- First driver of a servo's gear train, fixed on the motor's shaft.
- Datum: the face of the motor's front boss, heights upward along the shaft.
- Shaft: plain steel, 1.0 mm, ending at 2.0 mm. The motor's rear bearing is open, so the shaft can be backed while something is pushed on.
- Mating wheel: 51 teeth, module 0.3, 20°, profile shift -0.45, centre distance 9.0 mm, ratio 5.67:1. Its teeth lie from 0.5 to 1.6 mm and are already thinned for the backlash.
- Room: a bore of 4.0 mm round it, roofed at 2.3 mm.
- Motor: 1.8 mN m stalled, 11,500 rpm, reversing all the time.
- The maker's finest gear cutter is module 0.3.
- Up to 60 °C; 200,000 a year.

The ratio fixes nine teeth at module 0.3, just within the cutter's reach. At stall they carry only 1.8 / 1.35 = 1.3 N, so strength doesn't settle the material; the grip on the shaft does. A plastic pinion would relax on a smooth 1 mm shaft at 60 °C and start to slip. Free-cutting brass keeps its press fit and is quick to turn, drill and hob from bar. The teeth are cut with the bore as reference, so they run true.

The bore is 0.99 mm, 0.01 mm tight. Between it and the tooth roots 0.6 mm of brass remains. A 0.15 mm chamfer at the lower end starts it on the shaft.

Nine teeth at 20° would be undercut without a profile shift of about 0.47. The shift of 0.45 that matches the wheel nearly removes that. The teeth are 1.8 mm long and overlap the wheel's at both ends, so the pressing depth isn't critical.

The part in FreeCAD (millimetres):

```python
"""Pinion. Its lower end is on z = 0, which lies 0.2 mm above the face of the motor's front boss."""

from math import acos, cos, pi, radians, sin, tan
import FreeCAD as App
import Part
from FreeCAD import Vector

STAGES = [(0.3, 9, 51, 20, 0.45, 0, 0.18),  # 10:62 at module 0.25 is finer than the finest hob
          (0.3, 10, 50, 25, 0.3, -0.05, 0.2), (0.4, 10, 35, 25, 0.3, -0.1, 0.2), (0.4, 16, 41, 22.5, 0.2, 0.15, -0.05)]
PINION_H = 1.8
PINION_PRESS = 0.01
PINION_LEAD_IN = 0.15
MOTOR_SHAFT_D = 1.0


def tip_radius(module, teeth, shift):
    return module * (teeth / 2 + 1 + shift)


def gear_outline(module, teeth, shift, pressure_angle, thinning):
    """Involute teeth with a full root radius, one of them on +X."""
    pressure = radians(pressure_angle)
    base, tip = module * teeth / 2 * cos(pressure), tip_radius(module, teeth, shift)
    start, root = tip - 2 * module, tip - 2.25 * module

    def flank(r, side):
        roll = acos(min(base / r, 1))
        half_gap = (pi / 2 - 2 * shift * tan(pressure) + thinning) / teeth - (tan(pressure) - pressure) + (tan(roll) - roll)
        return Vector(r * cos(half_gap), side * r * sin(half_gap), 0)

    radii = [start + 0.41 * module * k for k in range(6)]
    left_points, right_points = [flank(r, 1) for r in radii], [flank(r, -1) for r in radii]
    left, right = Part.BSplineCurve(), Part.BSplineCurve()
    left.interpolate(left_points)
    right.interpolate(right_points)
    bottom = Part.Arc(left_points[0], Vector(root, 0, 0), right_points[0])
    outside = Vector(tip + module, 0, 0)
    gap = Part.Face(Part.Wire([
        bottom.toShape(),
        right.toShape(),
        Part.makeLine(right_points[-1], outside),
        Part.makeLine(outside, left_points[-1]),
        left.toShape(),
    ]))

    origin, axis = Vector(0, 0, 0), Vector(0, 0, 1)
    disc = Part.Face(Part.Wire(Part.makeCircle(tip)))
    outline = disc.cut([gap.rotated(origin, axis, k * 360 / teeth) for k in range(teeth)])
    # Half a pitch on, from a gap on +X to a tooth on +X
    return outline.Faces[0].rotated(origin, axis, 180 / teeth)


def pinion_of(stage):
    module, teeth, _, pressure_angle, shift, thinning, _ = STAGES[stage]
    return module, teeth, shift, pressure_angle, thinning


def round_edges(part, radius):
    edges = [e for e in part.Edges if isinstance(e.Curve, Part.Circle) and abs(e.Curve.Radius - radius) < 1e-4]
    return sorted(edges, key=lambda e: e.CenterOfMass.z)


bore_r = (MOTOR_SHAFT_D - PINION_PRESS) / 2
pinion = gear_outline(*pinion_of(0)).extrude(Vector(0, 0, PINION_H))
pinion = pinion.cut(Part.makeCylinder(bore_r, PINION_H))
pinion = pinion.makeChamfer(PINION_LEAD_IN, [round_edges(pinion, bore_r)[0]])

result = pinion
Part.show(result)
```
